The crank of a hand-driven food processor turns this gear, which drives a 17-tooth pinion. Heights are from the table.

- Pinion: module 1.25, 20°, shifted +0.25 modules, 36.25 mm away, from 87.5 to 99. Ratio 2.41.
- A wheel above the pinion, from 99 to 109, leaves a radius of 10 mm round your axis.
- Lower bearing: 17.3 mm bore, 86 to 92, its top edge a thrust face.
- Upper bearing: 14.6 mm bore, 128.4 to 140, then a seal for a 14 mm shaft up to 143.
- Crank: 13.3 mm bore from 152 to 179, with six round keys of 2.1 mm on a 13 mm circle. It pulls off by hand; an 8 x 2 O-ring on your shaft clicks into notches in the keys at 174.3. A pocket in the bore's end, 6 mm wide and 0.8 mm deep, has room for a gate's vestige.
- Draft is 0.6° a side: the three bores narrow from the sizes given, the way the shaft enters, and the pinion's teeth get thinner downward.

A jam means 50 N at height 210, 77 mm off the axis. Runs in grease at 100 rpm. Quantity: 100,000 yearly.

The ratio and centre distance give 41 teeth, shifted -0.25 modules to match the pinion. I mould gear and shaft in one piece of acetal, fed at the middle of the shaft's top so that the wheel fills evenly.

The shaft is 17 mm up to a shoulder at 128, then about 14 mm through the bearing and seal, then 13 mm with six grooves for the keys. The two shoulders leave 0.4 mm of end float. At 17 mm it passes the neighbouring wheel with 1.6 mm to spare.

It is hollow in three steps, so no wall of the shaft is thicker than about 4 mm and sink marks stay small. The worst section is the foot of the grooves. Counting only the 10.6 mm core round a 5.2 mm bore, 2.9 N m of bending and 3.85 N m of twist make about 40 MPa, against a yield of about 65.

Two slides form the O-ring's groove, 2.6 mm high with an 8 mm root. A chamfer leads the crank on. It does nothing for the seal, whose lips must climb the shoulder at 152, where a square step from 13 to 13.8 mm could nick them. That edge has a chamfer too, 0.4 mm wide and 1 mm high.

The part in CadQuery (millimetres):

```python
"""Input gear."""

from math import acos, cos, degrees, pi, radians, sin, tan
import cadquery as cq

DRAFT = 0.6
FLOAT = 0.4
FLOOR_Z = 84
FLOOR_T = 2
BOSS_Z = 143
NECK_SEAL = (14, 20, 3)
MODULE, PRESSURE, THINNING, FACE, WEB = 1.25, 20, 0.04, 10, 2.5
INPUT_T = 41
SHIFT = 0.25
LOW_Z = 88
INPUT_WEB_Z = 92
SHAFT_D = 17
NECK_Z = 128
SPLINE_D, SPLINE_Z, SHAFT_Z, GROOVES, GROOVE_D, SPLINE_CORE_D = 13, 152, 179, 6, 2.4, 5.2
GRIP_RING = (8, 2)
GRIP_RING_Z = 173
GRIP_SEAT_H = 2.6
FLOOR_TOP = FLOOR_Z + FLOOR_T


def polar(r, angle):
    return r * cos(radians(angle)), r * sin(radians(angle))


def lean(height, angle=DRAFT):
    return height * tan(radians(angle))


NECK_D = NECK_SEAL[0] + 2 * lean(BOSS_Z - NECK_Z)


def turn(*corners):
    """Revolves corners (radius, height) about the piece's axis."""
    return cq.Workplane("XZ").polyline(corners).close().revolve(360, (0, 0, 0), (0, 1, 0))


def peg(d, root, tip):
    """A round boss or hole of diameter d at the height root, drafted toward the height tip."""
    return turn((0, root), (d / 2, root), (d / 2 - lean(abs(tip - root)), tip), (0, tip))


def teeth(count, z, shift=0.0):
    """The outline of an involute wheel with rounded roots at the height z, one tooth on +x."""
    pitch = MODULE * count / 2
    step = 360 / count

    def flank(height, side, k):
        r = pitch + (height + shift) * MODULE
        angles = radians(PRESSURE), acos(min(1, pitch * cos(radians(PRESSURE)) / r))
        thickness = MODULE * (pi / 2 + 2 * lean(shift, PRESSURE)) - THINNING
        half = thickness / (2 * pitch) + tan(angles[0]) - angles[0] - tan(angles[1]) + angles[1]
        return polar(r, side * degrees(half) + k * step)

    wheel = cq.Workplane("XY", origin=(0, 0, z)).moveTo(*flank(-1, -1, 0))
    for k in range(count):
        wheel = (
            wheel
            .threePointArc(flank(-0.5, -1, k), flank(-0.2, -1, k))
            .threePointArc(flank(0.4, -1, k), flank(1, -1, k))
            .lineTo(*flank(1, 1, k))
            .threePointArc(flank(0.4, 1, k), flank(-0.2, 1, k))
            .threePointArc(flank(-0.5, 1, k), flank(-1, 1, k))
            .threePointArc(polar(pitch + (shift - 1.3) * MODULE, (k + 0.5) * step), flank(-1, -1, k + 1))
        )
    return wheel.close()


def inside_rim(count):
    return MODULE * (count - 2.6) - 2 * 2.6


spline_section = (
    cq.Sketch()
    .circle(SPLINE_D / 2)
    .parray(SPLINE_D / 2, 0, 360, GROOVES)
    .circle(GROOVE_D / 2, mode="s")
)
spline = (
    cq.Workplane("XY", origin=(0, 0, SPLINE_Z))
    .placeSketch(spline_section)
    .extrude(SHAFT_Z - SPLINE_Z, taper=DRAFT)
)

r, top = GRIP_RING[0] / 2, GRIP_RING_Z + GRIP_SEAT_H
web_top = INPUT_WEB_Z + WEB

gear = (
    teeth(INPUT_T, LOW_Z, -SHIFT)
    .extrude(FACE, taper=DRAFT)
    .cut(peg(inside_rim(INPUT_T), LOW_Z, INPUT_WEB_Z))
    .cut(peg(inside_rim(INPUT_T), LOW_Z + FACE, web_top))
    .union(peg(SHAFT_D, INPUT_WEB_Z, FLOOR_TOP + FLOAT))
    .union(peg(SHAFT_D, INPUT_WEB_Z, NECK_Z))
    .union(peg(NECK_D, NECK_Z, SPLINE_Z))
    .union(spline)
    .cut(turn((r, GRIP_RING_Z), (SHAFT_D, GRIP_RING_Z), (SHAFT_D, top), (r, top)))
    # lead-in for the crank
    .cut(turn((SPLINE_D / 2 - 1, SHAFT_Z), (SPLINE_D / 2, SHAFT_Z - 2), (SPLINE_D / 2, SHAFT_Z)))
    # lead-in for the seal's lips, 0.4 wide and 1 high where it meets the neck
    .cut(turn((SPLINE_D / 2, SPLINE_Z), (SPLINE_D / 2 + 1, SPLINE_Z - 2.5), (SPLINE_D / 2 + 1, SPLINE_Z)))
    .cut(peg(SHAFT_D - 2 * WEB, FLOOR_TOP + FLOAT, NECK_Z - WEB))
    .cut(peg(NECK_D - 2 * WEB, NECK_Z - WEB, SPLINE_Z - WEB))
    .cut(peg(SPLINE_CORE_D, SPLINE_Z - WEB, SHAFT_Z - WEB))
)

# Rounds the inside corners that run all round on top of the web
result = gear.edges(
    cq.selectors.BoxSelector((-30, -30, web_top - 0.1), (30, 30, web_top + 0.1))
).fillet(1)
```
